In the sprung ankle of a walking exoskeleton, this part passes the force of a die spring to the foot's hardened steel stirrup and so lifts the toes. It slides in a 10.2 mm bore in hard-anodised aluminium. Measured along that bore from the spring's upper seat, the stirrup's flat face is 44.1 mm away with the foot level, and the bore ends 39.6 mm away at its rear edge and 40.8 mm at its front. The seat is the end of an M12 set screw, 12 mm long in 16 mm of thread. The spring is 10 mm outside, 5 mm inside and 40 mm long when free, with a rate of 55 N/mm; with the foot level it should push with 275 N. As the ankle moves, the stirrup's face swings from 20° off square to the bore, through square, to 3° on the other side (it is 12° off when level), the stroke is 6.6 mm and the force reaches 420 N. Dust and splashes get in, and nobody will grease it regularly. Yearly need: 240.

275 N at 55 N/mm means a spring pressed by 5 mm, so 35 mm long. That leaves 9.1 mm between the spring and the stirrup for this part, or 12.1 mm with the set screw turned out by 3 mm, which the part as drawn needs.

The face below swings through 23° in use, so a flat end would ride on its edge. The end is a ball of 5 mm radius, which touches in the same way at every angle. On a face tilted by 12° its centre stands 5 / cos 12° = 5.1 mm up the bore, and a 7 mm cylindrical collar above it fills the rest.

The collar is 10 mm across, which leaves 0.2 mm of play in the bore and gives the spring its full seat. A 4.6 mm stem, 8 mm long with a chamfered tip, enters the spring and keeps it central.

The collar's length keeps the plunger straight. With the toes fully up the spring is 38.9 mm long, so a 4 mm collar, which would need no turn of the set screw, would have only 0.7 mm left in the bore at its rear edge, and the plunger could cock and catch on the bore's mouth as the toes go down. The 7 mm collar keeps 3.7 mm in the bore, and 2.8 mm when the ball has worn by 0.9 mm. The ankle's designer is asked to have the set screw fitted 3 mm further out, which keeps the spring's force as it is. The screw then stands 3 mm out of its thread, with 9 mm still in it.

Phosphor bronze slides on both hardened steel and anodised aluminium with little grease, and in the bore it is lightly pressed. On the stirrup the ball bears on a point: 275 N give about 2400 MPa there, and hard phosphor bronze yields in such a contact from about 800 MPa. So the ball will flatten and wear, and each 0.1 mm lost takes 5.5 N off the spring. The set screw must be turned in to follow, and the plunger changed after half a turn in all, which is 0.9 mm. The part is turned from bar, the stem first and then the ball end.

CAD program (OpenSCAD, mm):

```openscad
// Spring plunger. The origin is the ball's centre, and z points up the bore, toward the spring.

$fn = 96;

PLUNGER_R = 5;
PLUNGER_H = 7;  // so high, the collar keeps 3.7 in the bore with the toes fully up
NOSE_R = PLUNGER_R - 0.1;

// Points of an arc about c, from the angle a to the angle b.
function arc(c, r, a, b, steps = $fn / 4) =
    [for (i = [0:steps]) let (t = a + (b - a) * i / steps) c + r * [cos(t), sin(t)]];

module plunger_profile() {
    polygon(concat(
        [[0, -PLUNGER_R]],
        arc([PLUNGER_R - NOSE_R, NOSE_R - PLUNGER_R], NOSE_R, -90, 0),
        [
            [PLUNGER_R, PLUNGER_H],
            [2.3, PLUNGER_H],
            [2.3, PLUNGER_H + 7.5],
            [1.8, PLUNGER_H + 8],
            [0, PLUNGER_H + 8]
        ]
    ));
}

rotate_extrude() plunger_profile();
```
